- Inner can of a gauge: it encloses a foam-wrapped oven and carries circuit boards on top. Heights are from the body's underside, in mm; plan positions from the axis.
- Base: lip at 2; rim 72 across, up to 10, with M2.5 threads at height 6.5, at 0, 120 and 240°.
- Sleeve outside: bore 78, closing to 75.8 from 62 to 68. Its M2.5 screw enters at 180°, height 6.5.
- Foam inside: 70 across up to 57, then 69.6 up to 67, to be squeezed to 66.
- Boards: undersides at 70.5, screws M3 at (0, −10) and (0, 27); and at 83.6, M3 studs at (±27, −9) and (±18, 16).
- Three bare upright wires at (±3, 0) and (0, 17) are in place when the can is lowered. A grommet for a 7 hole in a 2.5 panel sits at (0, −28.5).
- Loads: 100 N sideways at 110; 100 N pull on the sleeve screw.
- 3,000 a year, at low cost.

Cost decides the process. Turned from solid, this can would start as 47.8 cm² × 8.2 cm × 2.7 = 1.06 kg of bar for a part of about 135 g. I die-cast it in A380, so deck, pillars and pads come with it, and only the screw holes and the grommet's straight 7 mm hole are drilled or tapped.

The wall is an even 2.5 mm, which also suits the grommet. With 1° of draft the outside goes from 77.6 mm at the foot to 75.3 mm at the deck, inside the sleeve's band. The deck's underside lies at 66 mm and presses the foam down by 1 mm.

Four tapering pillars, 7 mm at the foot, reach the upper board; two 2 mm pads carry the lower one. An 18 × 26 mm window keeps the wires 4 mm from metal and in sight while the can comes down.

The rim screws are countersunk so the sleeve slides past.

The part in FreeCAD (millimetres):

```python
"""Chassis. Inner can and partition. Origin in the can's foot, 2 above the body's underside"""

from math import radians, tan
import FreeCAD as App
import Part
from FreeCAD import Vector

END_PLAY = 0.5  # takes up what a stack of pieces strays
BASE_LIP = 2
RIM_SCREW_Z = 6.5
RIM_SCREW_R = 38.55
RIM_SINK = 5.6
RIM_ANGLES = (0, 120, 240)
SLEEVE_ANGLE = 180
M25, M25_CLEAR = 2.5, 2.9
CAN_D, CAN_WALL, CAN_DRAFT, DECK_Z = 77.6, 2.5, 1, 68.5
WIRE_Y = -28.5
WIRE_HOLE = 7
WINDOW_W = 18
WINDOW_L = 26
M3 = 3
BOARD_T = 1.6
PILLARS, PADS, PAD_H = [(-27, -9), (27, -9), (-18, 16), (18, 16)], [(0, -10), (0, 27)], 2
SENSE_Y = (PADS[0][1] + PADS[1][1]) / 2
SOCKET_H = 8.5
HEADER_H = 2.5
SENSE_Z = DECK_Z + PAD_H
POWER_Z = SENSE_Z + BOARD_T + HEADER_H + END_PLAY + SOCKET_H
DOWN = Vector(0, 0, -1)


def lean(height, angle):
    return height * tan(radians(angle))


def holes(piece, places, d, z0=-150, z1=150):
    """Holes along Z in the piece; through unless heights are given."""
    for x, y in places:
        piece = piece.cut(Part.makeCylinder(d / 2, z1 - z0, Vector(x, y, z0)))
    return piece


def radial(r, z, angles):
    """Places on a cylinder, with Z pointing outward."""
    outward = App.Placement(Vector(r, 0, z), App.Rotation(Vector(0, 1, 0), 90))
    return [App.Placement(Vector(), App.Rotation(Vector(0, 0, 1), a)) * outward for a in angles]


def sunk_holes(piece, r, z, angles):
    """Radial holes for countersunk M2.5 screws whose heads end at this radius."""
    sink = RIM_SINK / 2 + 0.3
    screw = Part.makeCylinder(M25_CLEAR / 2, 4, Vector(), DOWN)
    screw = screw.fuse(Part.makeCone(sink, 0, sink, Vector(), DOWN))
    for place in radial(r + 0.3, z, angles):
        piece = piece.cut(screw.transformed(place.toMatrix()))
    return piece


def can(wall=0):
    """The outside of the chassis, or the room that lies one wall within it."""
    d, h = CAN_D - 2 * wall, DECK_Z - BASE_LIP - wall
    return Part.makeCone(d / 2, d / 2 - lean(h, CAN_DRAFT), h)


def posts(places, r, z, height, taper):
    """Drafted round posts that stand at this height."""
    return [Part.makeCone(r, r - lean(height, taper), height, Vector(x, y, z)) for x, y in places]


def rounded_rectangle(width, length, radius, centre):
    x, y = width / 2 - radius, length / 2 - radius
    corners = [
        Part.makeCircle(radius, centre + Vector(cx, cy, 0), Vector(0, 0, 1), a, a + 90)
        for cx, cy, a in ((x, y, 0), (-x, y, 90), (-x, -y, 180), (x, -y, 270))
    ]
    edges = []
    for arc, following in zip(corners, corners[1:] + corners[:1]):
        edges += [arc, Part.makeLine(arc.Vertexes[-1].Point, following.Vertexes[0].Point)]
    return Part.Wire(edges)


def chassis_casting():
    deck = DECK_Z - BASE_LIP
    casting = can().cut(can(CAN_WALL))
    pillars = posts(PILLARS, 3.5, deck, POWER_Z - DECK_Z, 1.5)
    pads = posts(PADS, 3.5, deck, PAD_H, 3)
    casting = casting.multiFuse(pillars + pads).removeSplitter()
    rounded = [
        e for e in casting.Edges
        if isinstance(e.Curve, Part.Circle) and deck - CAN_WALL - 0.1 < e.CenterOfMass.z < deck + 0.1
    ]
    casting = casting.makeFillet(0.8, rounded)
    casting = holes(casting, [(0, WIRE_Y)], WIRE_HOLE)  # straight, so drilled after casting
    # the three bare wires rise through this window in plain sight
    inset = lean(CAN_WALL, 5)
    window = Part.makeLoft([
        rounded_rectangle(WINDOW_W, WINDOW_L, 3, Vector(0, SENSE_Y, deck)),
        rounded_rectangle(WINDOW_W - 2 * inset, WINDOW_L - 2 * inset, 3 - inset, Vector(0, SENSE_Y, deck - CAN_WALL)),
    ], True, True)
    return casting.cut(window)


chassis = chassis_casting()
top = POWER_Z - BASE_LIP
chassis = holes(chassis, PILLARS, M3, top - 6, top)
chassis = holes(chassis, PILLARS, 2.5, top - 8, top)
chassis = holes(chassis, PADS, M3)
chassis = sunk_holes(chassis, RIM_SCREW_R, RIM_SCREW_Z - BASE_LIP, RIM_ANGLES)
for place in radial(CAN_D / 2, RIM_SCREW_Z - BASE_LIP, [SLEEVE_ANGLE]):
    hole = Part.makeCylinder(M25 / 2, 2 * CAN_WALL, Vector(), DOWN)
    chassis = chassis.cut(hole.transformed(place.toMatrix()))

result = chassis
Part.show(result)
```
